Two 12 V batteries, each 98 mm wide, 151 mm long and 95 mm high, stand end to end on the floor of a mower's electrical box and must stay put while it shakes on 30 degree slopes. They weigh 7.6 kg together, and their terminals rise 6 mm at one end of each case, 35 mm to each side of the centre line and 62 mm from the case's middle; either end may face either way. The floor offers two M6 bolts on the centre line, 19 mm beyond the outer ends, and a foam pad 25 mm wide and 280 mm long lies on top, to be squeezed from 10 to 6.7 mm. One is needed for each of 600 mowers a year.

Only the two end bolts are available, so one band runs lengthwise over both cases, down their ends and out to a foot at each bolt. It is 30 mm wide and passes 15 mm inside the terminals.

The band alone wouldn't stop a case from sliding sideways. Two cross arms, one over the middle of each battery, turn down about 20 mm over its long sides, with 0.8 mm of play. At the middle they miss the terminals whichever way a case faces.

On a 30 degree slope the batteries push sideways with only 37 N, so 2 mm DC01 sheet is enough. It is laser cut as a flat cross-shaped blank, folded and zinc plated. The top sits 101.7 mm above the floor, which squeezes the pad to 6.7 mm and holds the cases down without rattling.

Slots of 13 x 6.6 mm in the feet let the legs spread over cases that are slightly long.

The model, in OpenSCAD:

```openscad
// Battery strap. A pair of arms crosses the middle of each battery, clear of its terminals whichever way round it stands.

$fn = 96;

SHEET = 2;
BATTERY = [98, 151, 95];
STRAP_BOLTS = [-35, 305];
STRAP_W = 30;
PAD_SQUEEZED = 6.7;
SIDES = [-1, 1];

eps = 0.01;

mid = SHEET / 2;
half = BATTERY.y + 1.8;
side = BATTERY.x / 2 + 1.8;
top = BATTERY.z + PAD_SQUEEZED + SHEET / 2;
reach = (STRAP_BOLTS[1] - STRAP_BOLTS[0]) / 2;

// the inside radius of each bend is SHEET, the outside one twice that
top_bend = top - mid - SHEET;
foot_bend = [half + mid + SHEET, 2 * SHEET];

// The points of a quarter turn about a centre.
function bend(centre, r, from, to) =
    let (steps = ceil($fn / 4))
    [for (i = [0:steps])
        let (a = from + (to - from) * i / steps)
        centre + r * [cos(a), sin(a)]];

// A strip of the strap's width, its symmetric section given by the corners of the right half.
module strip(corners) {
    mirrored = [for (i = [len(corners) - 1:-1:0]) [-corners[i].x, corners[i].y]];
    linear_extrude(STRAP_W, center = true)
        polygon(concat(corners, mirrored));
}

module strap() {
    shoulder = [half - mid - SHEET, top_bend];
    rotate([90, 0, 90])
        strip(concat(
            bend(shoulder, 2 * SHEET, 90, 0),
            bend(foot_bend, SHEET, 180, 270),
            [[reach + 12, SHEET], [reach + 12, 0]],
            bend(foot_bend, 2 * SHEET, 270, 180),
            bend(shoulder, SHEET, 0, 90)
        ));
}

module arm() {
    shoulder = [side - mid - SHEET, top_bend];
    rotate([90, 0, 0])
        strip(concat(
            bend(shoulder, 2 * SHEET, 90, 0),
            [[side + mid, top - 28], [side - mid, top - 28]],
            bend(shoulder, SHEET, 0, 90)
        ));
}

module slot(length, d) {
    hull()
        for (s = SIDES)
            translate([0, s * (length - d) / 2, -eps])
                cylinder(d = d, h = SHEET + 2 * eps);
}

difference() {
    union() {
        strap();
        for (s = SIDES)
            translate([0, s * BATTERY.y / 2, 0])
                arm();
    }

    // slots let the legs spread over long cases
    for (s = SIDES)
        translate([0, s * reach, 0])
            slot(13, 6.6);
}
```
